Design the shelf that carries a drone's avionics, about 2 kg, under a hood. Datum: its centre, x right, y rear.

It rests on walls at x = ±116 to ±128, with batteries beyond ±132.5, and on end plates at y = ±246 to ±260, with M5 threads at (±60, ±253). The hood's M5 screws pass at (±122, ±95); the hood's rim is 260 × 379 mm outside, and its opening is 222 × 340 mm. A tie-down eye rises from each end plate at x = 108 to 132, with a 6 mm root radius.

Screws from below: M3 at (±95, 35), (±95, 97), (0, 47), (0, 85), (±86, −2), (±86, −68), and on y = −112 at x = −92, −40, ±21, 40, 82; M4 at (±28, −61), (±28, −15). Leads enter from below at (±86, −35).

Sixteen 4 mm leads drop behind the circuit board's edge at y = 104, and four 3 mm leads in front of the radios at y = −138. The hood must breathe without taking in rain. Yearly need: 12.

The shelf is flat, lightly loaded and full of holes, so I laser-cut it from 4 mm 6061. It is 262 mm wide, to carry the hood's rim and clear the batteries by 1.5 mm, and runs the full 520 mm so that it reaches the screws in both end plates. Its two right-hand corners are notched to x = 100, clear of the eyes and their root radii.

The leads pass through three slots of 90 × 10 mm, two at y = 122 and one at y = −160. A long slot lets leads with their plugs already fitted go down, and a rubber comb can close it afterwards. Two 12 mm holes serve the leads at (±86, −35). A bare cut edge is only 4 mm from these 4 mm leads, and they can chafe through on it in flight. So I fit each hole with a slit rubber bush, 12.6 mm outside, 4 mm in the bore and 4 mm long, pressed in flush round its lead and held with sealant.

Four slots of 36 × 8 mm at x = ±105 let the hood breathe into the room below. They lie inside the hood's opening, so rain has no direct way to them.

The hood's screws pass through 5.5 mm holes into the walls and clamp the shelf's long sides too, so those need no screws of their own.

The model, in FreeCAD:

```python
"""Top deck."""

import math

import FreeCAD as App
import Part
from FreeCAD import Vector

CLEAR = {3: 3.4, 4: 4.5, 5: 5.5, 6: 6.6, 8: 9}
HALF_Y = 260
TRUSS_T = 14
DECK_T = 4
CROSS_HALF = HALF_Y - TRUSS_T
TRUSS_GAP = 0.2
CROSS_IN, CROSS_T, LEDGE = 116, 16, 4
CROSS_OUT = CROSS_IN + CROSS_T
CROSS_X = CROSS_IN + (CROSS_T - LEDGE) / 2
EYE_W = 24
ROOT_R = 6
END_ROOF = (-60, 60)
HOOD_Y = (-95, 95)
VENTS, VENT = [(side * 105, y) for side in (1, -1) for y in (-105, 60)], (36, 8)  # the hood breathes through the deck, out of the rain
BOARD_Y = 66
BOARD_HOLES = [(x, end * y) for x, y in ((95, 31), (-95, 31), (0, 19)) for end in (1, -1)]
COMBS = [(-47, 122), (47, 122), (0, -160)]
COMB_SLOT = (90, 10)
PILOT_Y = -38
DAMPER_AT = (28, 23)
CONVERTER_AT, RADIO_AT, HEADING_AT, RECEIVER_AT = (86, -35), (-66, -112), (0, -112), (61, -112)
CONVERTER = (40, 80, 20)
RADIO = (66, 52, 20)
RECEIVER = (56, 40, 16)
UNIT_EDGE = 7  # mounting holes of the small units, from their ends
BOTH = (1, -1)


def outline(points, radius):
    """A polygon with rounded corners; a corner's third number is a radius of its own."""
    corners = [Vector(x, y, 0) for x, y, *own in points]
    arcs = []
    for i, (x, y, *own) in enumerate(points):
        r = own[0] if own else radius
        corner = corners[i]
        back = (corners[i - 1] - corner).normalize()
        ahead = (corners[(i + 1) % len(corners)] - corner).normalize()
        half_angle = back.getAngle(ahead) / 2
        reach = r / math.tan(half_angle)
        middle = (back + ahead).normalize() * (r / math.sin(half_angle) - r)
        arcs.append((corner + back * reach, corner + middle, corner + ahead * reach))
    edges = []
    for i, (start, middle, end) in enumerate(arcs):
        edges.append(Part.Arc(start, middle, end).toShape())
        edges.append(Part.LineSegment(end, arcs[(i + 1) % len(arcs)][0]).toShape())
    return Part.Face(Part.Wire(edges))


def slot(at, size, rotation=0):
    """A round-ended slot of an overall length and width, centred on a point."""
    r = size[1] / 2
    a = size[0] / 2 - r
    face = Part.Face(Part.Wire([
        Part.LineSegment(Vector(-a, -r, 0), Vector(a, -r, 0)).toShape(),
        Part.Arc(Vector(a, -r, 0), Vector(a + r, 0, 0), Vector(a, r, 0)).toShape(),
        Part.LineSegment(Vector(a, r, 0), Vector(-a, r, 0)).toShape(),
        Part.Arc(Vector(-a, r, 0), Vector(-a - r, 0, 0), Vector(-a, -r, 0)).toShape(),
    ]))
    face.Placement = App.Placement(Vector(at[0], at[1], 0), App.Rotation(Vector(0, 0, 1), rotation))
    return face


def flanked(half):
    """The whole of an outline that is symmetric about the x axis."""
    return [(x, -y, *rest) for x, y, *rest in half[::-1]] + half


def turned_twice(points):
    """Each point, and its twin half a turn round the aircraft's middle."""
    return [(side * x, side * y) for side in BOTH for x, y in points]


def unit_holes(at, size):
    """The two mounting holes of a small unit, on its longer axis."""
    dx, dy = (size[0] / 2 - UNIT_EDGE, 0) if size[0] > size[1] else (0, size[1] / 2 - UNIT_EDGE)
    return [(at[0] + side * dx, at[1] + side * dy) for side in BOTH]


END_MID = HALF_Y - TRUSS_T / 2
ROOF_SCREWS = turned_twice([(x, END_MID) for x in END_ROOF])
HOOD_SCREWS = turned_twice([(CROSS_X, y) for y in HOOD_Y])
BOARD_POSTS = [(x, BOARD_Y + y) for x, y in BOARD_HOLES]
DAMPERS = [(a * DAMPER_AT[0], PILOT_Y + b * DAMPER_AT[1]) for a in BOTH for b in BOTH]
CONVERTERS = [(side * CONVERTER_AT[0], CONVERTER_AT[1]) for side in BOTH]
UNIT_HOLES = [hole for at, size in [(at, CONVERTER) for at in CONVERTERS] + [(RADIO_AT, RADIO), (HEADING_AT, RECEIVER), (RECEIVER_AT, RECEIVER)] for hole in unit_holes(at, size)]
ROOF_HOLES = {CLEAR[3]: BOARD_POSTS + UNIT_HOLES, CLEAR[4]: DAMPERS, CLEAR[5]: ROOF_SCREWS + HOOD_SCREWS, 12: CONVERTERS}  # a slit rubber bush closes each 12 mm hole round its lead


def top_deck_outline():
    side, notch, inside = CROSS_OUT - 1, CROSS_OUT - EYE_W - ROOT_R - 2, CROSS_HALF - TRUSS_GAP  # notched for the eyes
    flat = outline(flanked([(side, inside), (notch, inside), (notch, HALF_Y), (-side, HALF_Y, 6)]), 2)
    slots = [slot(at, COMB_SLOT) for at in COMBS] + [slot(at, VENT, rotation=90) for at in VENTS]
    return flat.cut(slots).Faces[0]


shape = top_deck_outline()
holes = ROOF_HOLES
thickness = DECK_T

part = shape.extrude(Vector(0, 0, thickness))
drills = [
    Part.makeCylinder(d / 2, thickness + 2, Vector(x, y, -1))
    for d, spots in holes.items()
    for x, y in spots
]

result = part.cut(drills)
Part.show(result)
```
